- A table turns through 180 degrees and pushes a flexible cable conduit, 21.2 mm across, round its axis on a fixed baseplate. This piece keeps the conduit on its path over 92 degrees of arc and away from the moving parts inside.
- Datum: the table's axis, the baseplate's top, and angles from the middle of the arc.
- The conduit should run at about radius 194.
- The table's arm carries the conduit's end fitting along the path, between radius 185 and 216 and from 4 mm above the baseplate. Elsewhere the arm passes at least 40 mm up.
- Inside: gear teeth to radius 152, a striker to 169 that passes 24 mm above the baseplate, and a fixed switch that reaches radius 177.5 between -2 and +8 degrees.
- Baseplate: M4 threads at radius 173, at -40, +18 and +40 degrees. Two of its twelve 9 mm mounting holes lie at radius 215, at -13 and +7 degrees.
- Another guide adjoins at -46 degrees.
- Indoors, 5 to 35 °C. Five a year.

This is a curved trough with two walls. A milled one would waste a large block, and five a year rule out a mould, so it is printed in PA12 powder, standing on its end.

The inner wall runs from radius 180 to 183, just outside the fixed switch. A conduit lying against it has its centre at 193.6. The outer wall begins at 218, which leaves 35 mm between the walls. The fitting passes with about 2 mm on either side.

The floor is 2 mm thick, so the fitting clears it by 2 mm. It covers two of the baseplate's mounting holes, which must stay empty; the other ten hold the machine. Walls 24 mm high stand just above the conduit's top at 23.2. Their upper edges are rounded so that they don't catch its ribs.

Three lugs, 4 mm thick, reach inward to the screws, away from the conduit. They end at radius 167, under the striker, which clears their screw heads by 16 mm. The middle one sits at 18 degrees because the switch occupies the centre.

CAD program (build123d, mm):

```python
"""Rear loop guide."""

from math import cos, degrees, radians, sin
from build123d import *

METRIC = {2: (0.4, 2.4, 4.4, 3.8, 1.5), 2.5: (0.45, 2.9, 5, 4.5, 2), 3: (0.5, 3.4, 6, 5.5, 2.5), 4: (0.7, 4.5, 7.5, 7, 3),
          5: (0.8, 5.5, 9.5, 8.5, 4), 6: (1, 6.6, 11, 10, 5), 8: (1.25, 9, 15, 13, 6), 10: (1.5, 11, 18, 16, 8)}
FENCE_R, KERB_R, GUIDE_H, GUIDE_T, GUIDE_FLOOR = 180, 218, 24, 3, 2  # the fence shuts off teeth, striker and switch; the kerb keeps the pushed run against it
GUIDE_ARC = 92
GUIDE_LUGS, GUIDE_LUG_R, GUIDE_LUG_W, GUIDE_LUG_T = (-40, 18, 40), 173, 12, 4
UP = (0, 0, 1)
RIGHT = (1, 0, 0)
BACK = (0, 1, 0)
UNDER = (Align.CENTER, Align.CENTER, Align.MAX)
CUT, ORIGIN = Mode.SUBTRACT, [(0, 0)]


def polar(r, angle):
    return r * cos(radians(angle)), r * sin(radians(angle))


def at(normal, level, points=ORIGIN):
    """Places on the face that looks along normal; points give the other two coordinates, and z points out of the face."""
    k = [abs(n) for n in normal].index(1)
    return [Plane((*p[:k], level, *p[k:]), x_dir=BACK if k == 0 else RIGHT, z_dir=normal).location for p in points]


def bore(places, d, depth, lead=0):
    with Locations(*places):
        Cylinder(d / 2, depth, align=UNDER, mode=CUT)
        if lead:
            Cone(d / 2, d / 2 + lead, lead, align=UNDER, mode=CUT)


def clearance(places, m, depth, sink=0):
    bore(places, METRIC[m][1], depth)
    if sink:
        bore(places, METRIC[m][2], sink)


def guide_wall(r, start, end):
    """An upright wall round the origin, between two angles, with round ends."""
    nose = degrees(GUIDE_T / 2 / r) + 0.1
    with BuildSketch() as wall:
        with BuildLine(mode=Mode.PRIVATE):
            middle = CenterArc((0, 0), r + GUIDE_T / 2, start + nose, end - start - 2 * nose)
        SlotArc(middle, GUIDE_T)
    extrude(wall.sketch, GUIDE_H, dir=UP)


def guide_lugs(root, r, angles):
    """Lugs from a wall at one radius to their screws at another."""
    with BuildSketch() as lugs:
        for angle in angles:
            with PolarLocations(root, 1, angle):
                Rectangle(abs(r - root) + GUIDE_LUG_W / 2, GUIDE_LUG_W, align=(Align.MIN if r > root else Align.MAX, Align.CENTER))
    extrude(lugs.sketch, GUIDE_LUG_T)
    clearance(at(UP, GUIDE_LUG_T, [polar(r, angle) for angle in angles]), 4, GUIDE_LUG_T)


kerb_start = 0.1 - GUIDE_ARC / 2

end = GUIDE_ARC / 2 - 0.1
with BuildPart() as guide:
    with BuildSketch(Plane.XZ.rotated((0, 0, -end))) as floor:
        with Locations((FENCE_R + 1, 0)):
            Rectangle(KERB_R + GUIDE_T - FENCE_R - 2, GUIDE_FLOOR, align=(Align.MIN, Align.MIN))
    revolve(floor.sketch, Axis.Z, 2 * end)
    guide_wall(FENCE_R, -end, end)
    guide_wall(KERB_R, kerb_start, end)
    fillet(guide.edges().group_by(Axis.Z)[-1], 1.2)
    guide_lugs(FENCE_R + 1, GUIDE_LUG_R, GUIDE_LUGS)

result = guide.part
```
